Inside a motor's holding brake, a coil sits in a ring-shaped groove of a steel cup. We need the former that carries the winding and its two terminals. Datum: the groove's floor, on the cup's axis.

- Groove: 17.4 mm inside, 24.4 mm outside, 17 mm deep. Resin at least 1 mm thick will close its mouth.
- Winding: 1270 turns of wire, 0.16 mm over its enamel; 24 V, 6 W.
- The cup's back is 3 mm thick. An oblong opening, 3.2 x 6.2 mm with round ends, passes through it at radius 10.3 mm, long side tangential.
- Terminals: two, 3 mm apart in that opening, 1.78 mm over their barbs and 3.4 mm long, pressed in from behind. The first 1 mm to enter is a post 0.8 mm thick, with the coil end wrapped round it in two layers and soldered. Each coil end must reach its terminal without touching steel.

The housing reaches 90 °C and the coil more; insulation is class B. 30,000 a year.

The wire needs 1270 × π/4 × 0.16² = 25.5 mm² of solid section. Layers never pack fully, so I aim for about 35 mm² of room. With 0.6 mm walls, a spool 15.6 mm long and 24.2 mm across gives a winding 14.4 mm wide and 2.45 mm deep, filled to 72%. It also leaves 1.4 mm of groove for the resin.

Heat-stabilised, flame-retardant PA6 flows into such thin walls and suits class B. The mould splits along the axis to free the flanges. The bore widens from 17.6 to 17.9 mm so its core can draw.

A tower on the flange at the groove's floor passes through the cup's back. It is 2.9 mm wide and 4.2 mm high, so 1.2 mm of plastic stands above the steel round the leads. Two 1.7 mm sockets grip the barbs. A 1 mm slot beside each one lets the coil end rise through the flange. The slot is open on its outer side, but the wire stays about 0.9 mm from the steel.

The model, in FreeCAD:

```python
"""Brake bobbin."""

import FreeCAD as App
import Part
from FreeCAD import Vector

BOBBIN_WALL = 0.6
POLE_D, WINDOW_D = 17.4, 24.4
SPOOL_L = 15.6
TOWER_X = 10.3
TOWER_W = 2.9
TOWER_H = 4.2
WIRE_SLOT = 1
TERMINAL_Y = 1.5
TERMINAL_SEAT = 1.7


def half_section(*points):
    """Points (diameter, z) of a piece or a cut that is revolved about z."""
    corners = [Vector(d / 2, 0, z) for d, z in points]
    return Part.Face(Part.makePolygon(corners + corners[:1]))


TERMINALS = [(TOWER_X, side * TERMINAL_Y) for side in (-1, 1)]


def tower_section():
    r = TOWER_W / 2
    a = Vector(TOWER_X + r, -TERMINAL_Y, 0)
    b = Vector(TOWER_X + r, TERMINAL_Y, 0)
    c = Vector(TOWER_X - r, TERMINAL_Y, 0)
    d = Vector(TOWER_X - r, -TERMINAL_Y, 0)
    return Part.Face(Part.Wire([
        Part.LineSegment(a, b).toShape(),
        Part.Arc(b, Vector(TOWER_X, TERMINAL_Y + r, 0), c).toShape(),
        Part.LineSegment(c, d).toShape(),
        Part.Arc(d, Vector(TOWER_X, -TERMINAL_Y - r, 0), a).toShape(),
    ]))


SPOOL_BORE = POLE_D + 0.2
SPOOL_D = WINDOW_D - 0.2
SPOOL_BARREL = SPOOL_BORE + 0.3 + 2 * BOBBIN_WALL


def terminal_sockets():
    """Two sockets, each with a slot that lets a coil end through the flange."""
    sockets = []
    for x, y in TERMINALS:
        sockets.append(Part.makeCylinder(TERMINAL_SEAT / 2, TOWER_H, Vector(x, y, 0)))
        sockets.append(Part.makeBox(SPOOL_D / 2 - TOWER_X, WIRE_SLOT, TOWER_H + BOBBIN_WALL,
                                    Vector(x, y - WIRE_SLOT / 2, -BOBBIN_WALL)))
    return sockets[0].multiFuse(sockets[1:])


spool = half_section((SPOOL_BORE, 0), (SPOOL_D, 0), (SPOOL_D, -BOBBIN_WALL), (SPOOL_BARREL, -BOBBIN_WALL), (SPOOL_BARREL, -SPOOL_L + BOBBIN_WALL),
                     (SPOOL_D, -SPOOL_L + BOBBIN_WALL), (SPOOL_D, -SPOOL_L), (SPOOL_BORE + 0.3, -SPOOL_L)).revolve(Vector(0, 0, 0), Vector(0, 0, 1), 360)
spool = spool.fuse(tower_section().extrude(Vector(0, 0, TOWER_H)))
spool = spool.cut(terminal_sockets()).removeSplitter()

result = spool
Part.show(result)
```
